Twelve countersunk screws hold a robot's upper arm to its shoulder, and this piece hides them and keeps dirt out of their heads. Its seat is 114 mm across and 18 mm wide, between a 118 mm shoulder on the arm and the face of the shoulder housing. It may stand up to 1 mm proud of the arm. It has to grip without glue, go on over the 118 mm shoulder after the screws are in, and come off again for service. Oil and coolant reach it. We use 600 a year.

Something that grips by itself and passes a larger shoulder has to stretch, so this is a closed ring moulded in NBR, which stands oil. A closed ring has no joint to lift or leak.

The bore is moulded at 112.3 mm, 1.5% under the 114 mm seat, and that stretch holds it in place. To pass the 118 mm shoulder it stretches by 5%, which is easy by hand.

It is 18 mm wide to fill the seat, and 118 mm outside as moulded. On the seat it grows, and stands about 0.8 mm proud of the arm, within the 1 mm allowed. The section is a plain rectangle, so the mould is simple and the band can go on either way round.

CAD program (build123d, mm):

```python
"""Large band."""

from build123d import *

HEXAGON = {3: (5.5, 2, 6.6), 4: (7, 2.8, 8.4)}  # ISO 4017: across flats, high, and the keyhole that it passes
BAND_STRETCH = 0.015
RIM, SEAM_GAP = 3, 5  # the output flange's bright rim, and the gap that the blue ring closes
BEAD_HEIGHT = 5
CAP_WALL, NOTCH_DEPTH = 2.2, 6.5
GASKET_FITTED = 1.35
SEAM_RING = 3.3
SLIDE_FACE = 1
SLIDE_WALL = 1.5
SLIDE_SEAT = 4.5
TRACK_UNDER = 0.05
BAND_WIDTH = 18
NECK_STEP = 0.5
CLIP_GROOVE = 0.9
SPRING_ROOM = 1
GROOVE_WIDTH = 1.5
PLATE_SPIGOT = 1.5
PLATE_LIP = 2.5
WEB = 1.5
RING_HEIGHT = 7
RING_HUB = 4
HUB_SHOULDER = 1
READER, SENSOR, SENSOR_GAP, CARRIER = 1, 0.6, 0.4, 2  # reading board, and the plate that carries the output shaft's rear bearing
BOARD = 1.6
SHORT_PILLAR = 5
HEAT_PLATE = 1.5
CLAMP_FOOT = 2.5
CLAMP_SCREW_Y = -6.5
HEAVY_LEAD = 2.7, 2.7, 2.5, 2.1  # 2.5 mm2, four cores of 0.14 mm2, 1.5 mm2


def land(inner, outer):
    """Where the face of a ball bearing's outer ring begins."""
    return outer - (outer - inner) / 3


class Size:
    """One joint size: its named sizes, and the heights in its stack that follow from them."""

    def __init__(self, **sizes):
        vars(self).update(sizes)
        self.lip_face = RIM + SEAM_GAP
        self.mouth = self.lip_face + SLIDE_FACE
        self.inside_r = self.r - self.wall
        self.ring_seat_r = self.r - SEAM_RING
        self.ring_groove_r = self.ring_seat_r + GROOVE_WIDTH / 2
        self.seam_r = (self.pilot_r + self.gear_r) / 2
        self.keyhole = HEXAGON[self.bolt][2]
        self.slide_seat_r = self.gear_r + SLIDE_WALL
        self.slide_ring_z = self.mouth + SLIDE_SEAT - 1.5
        self.neck_seal_r = self.neck_r - NECK_STEP
        self.track_r = self.journal_r - TRACK_UNDER
        self.cam_flat_r = self.nose_r + 0.15
        self.face_ring_r = self.r - 2
        self.spline_top = self.hub + self.spline_h
        self.roller_top = self.spline_top + self.roller_h
        self.brim_top = self.roller_top + self.brim
        self.shelf = self.brim_top + self.motor_flange
        self.shelf_top = self.shelf + self.shelf_h
        self.cam_z, self.cam_top = self.hub + 2.8, self.spline_top - 0.2
        self.nose_seal_z = self.hub - self.nose_seal[1]
        self.floor = self.brim_top + 3
        self.front_bearing_z = self.floor - self.bearing[1]
        self.land_r = land(self.journal_r, self.bearing[0])
        self.spring_z = self.front_bearing_z - SPRING_ROOM
        self.motor_seal_z = self.spring_z - WEB - self.motor_seal[1]
        self.stator_z = self.floor + 1
        self.stator_top = self.stator_z + self.stator_h
        self.core_z, self.core_top = self.stator_z + self.end_turns, self.stator_top - self.end_turns
        self.motor_top = self.stator_top + 2.5 - self.coil_recess
        self.plate_z = self.motor_top - PLATE_SPIGOT
        self.rear_bearing_z = self.plate_z + PLATE_LIP
        self.plate_top = self.rear_bearing_z + self.bearing[1]
        self.journal_end = self.plate_top + CLIP_GROOVE + 1.5
        self.brake_top = self.plate_top + self.brake_h
        self.ring_z = self.brake_top + 1
        self.ring_top = self.ring_z + RING_HEIGHT
        self.reader_z = self.ring_top + SENSOR_GAP + SENSOR
        self.carrier_z = self.reader_z + READER
        self.shaft_bearing_z = self.carrier_z + 0.3
        self.shaft_top = self.shaft_bearing_z + self.shaft_bearing[2]
        self.tube_top = self.shaft_top - HUB_SHOULDER
        self.ring_screw_z = self.ring_z + RING_HUB / 2
        self.board_z = self.carrier_z + CARRIER + SHORT_PILLAR
        self.board_top = self.board_z + BOARD
        self.heat_plate_z = self.board_top + SHORT_PILLAR
        self.heat_plate_top = self.heat_plate_z + HEAT_PLATE
        self.pillar_r = (self.stator_r + self.motor_r) / 2
        self.brake_screw_r = self.brake_r - self.screw - 0.5
        self.strip = self.pillar_r / 2 + self.screw + 1
        self.clamp_x, self.clamp_top = self.wire_r - 1.5, self.heat_plate_top + CLAMP_FOOT
        self.clamp_screw = self.strip - 4.5, CLAMP_SCREW_Y
        self.rim_z = self.port_z + self.seam - BEAD_HEIGHT / 2 - GASKET_FITTED
        self.notch_z = self.port_z + self.top - NOTCH_DEPTH
        self.cap_pillar_top = self.notch_z - CAP_WALL
        self.sleeve_r = self.r - self.band


WIDE_BORE = dict(
    cable_r=9.5, tube_r=11, tube_seat_r=11.5, shaft_bore_r=11.75, nose_r=13, cam_r=13.5, track_rise=1, seat_r=14, flat_r=13.2, clip_depth=0.7,
    journal_r=15, magnet_seat_r=16.5, bearing=(21, 7), bearing_name="6806", nose_seal=(17, 4), motor_seal=(20, 4), tracks=(18, 23.5),
    shaft_bearing=(15, 18.5, 4), shaft_bearing_name="6706", hub=7, screw=3, cap_screw=3, brake_h=13, wall=4, wire=2, board_bore_r=6.5,
    plug=(5.4, 11), plug_amps=20, link_pitch=5, plug_y=8.5, control_y=17.5, phase_pitch=3.5, lead_notch=12, spring_strip=0.3, spring_free=2.5)
LARGE = Size(
    name="Large", r=59, port_z=69, port=72, blend=12, seam=44, slope=21, top=73, cap_edge=7, cap_screw_r=51, band=2,
    # the inside
    gear_size=25, gear_r=55, gear_bolt_r=51, bolt=4, bolts=12, pilot_r=45, spline_r=42.5, spline_pilot_r=42, spline_bolt_r=38.5, spline_bolts=16,
    seam_places=18, seam_start=-5.5, twist=9, key_angles=(0, 160), seam_key=(4, 8),
    teeth_r=31.75, race_r=44, spline_h=12, roller_h=19, brim=3, motor_flange=5, shelf_h=9, gear_screw=35, spline_screw=30, seam_screw=12,
    motor_r=44, motor_hub_r=25, stator_r=38, magnet_r=26.5, stator_h=34, end_turns=4, coil_recess=4,
    brake_r=37.5, board_r=45, wire_r=49.5, plug_x=34, side_plug=(32, 17),
    cap_pillars=(12, 40), neck_r=53.5, neck_screws=12, neck_screw=10, rib_angles=(120, 150, 210, 240), plate_screw=14, brake_screw=18, o_rings=(66, 91), bore_lead=HEAVY_LEAD,
    rated=133, peak=204, motor_nm=(1.8, 3.6), nm_per_amp=0.14, brake_nm=2.5, amps=20, outlet_fuse=15,
    grams=dict(spline=210, flex=110, cam=140, inner=390, outer=460, stator=470, magnet=260, brake=300, disc=22, spring=0.6), **WIDE_BORE)


def half_section(outline):
    """A sketch through (r, z) corners; a third number is the corner's chamfer, or its radius if negative."""
    with BuildSketch(Plane.XZ) as sketch:
        Polygon(*[corner[:2] for corner in outline], align=None)
        for r, z, size in (corner for corner in outline if len(corner) > 2):
            corner = sketch.vertices().sort_by_distance((r, z, 0))[0]
            chamfer(corner, size) if size > 0 else fillet(corner, -size)
    return sketch.sketch


def turned(outline):
    with BuildPart() as part:
        revolve(half_section(outline), Axis.Z)
    return part.part


j = LARGE

inner = j.sleeve_r * (1 - BAND_STRETCH)

result = turned([(inner, 0), (j.r, 0), (j.r, BAND_WIDTH), (inner, BAND_WIDTH)])
```
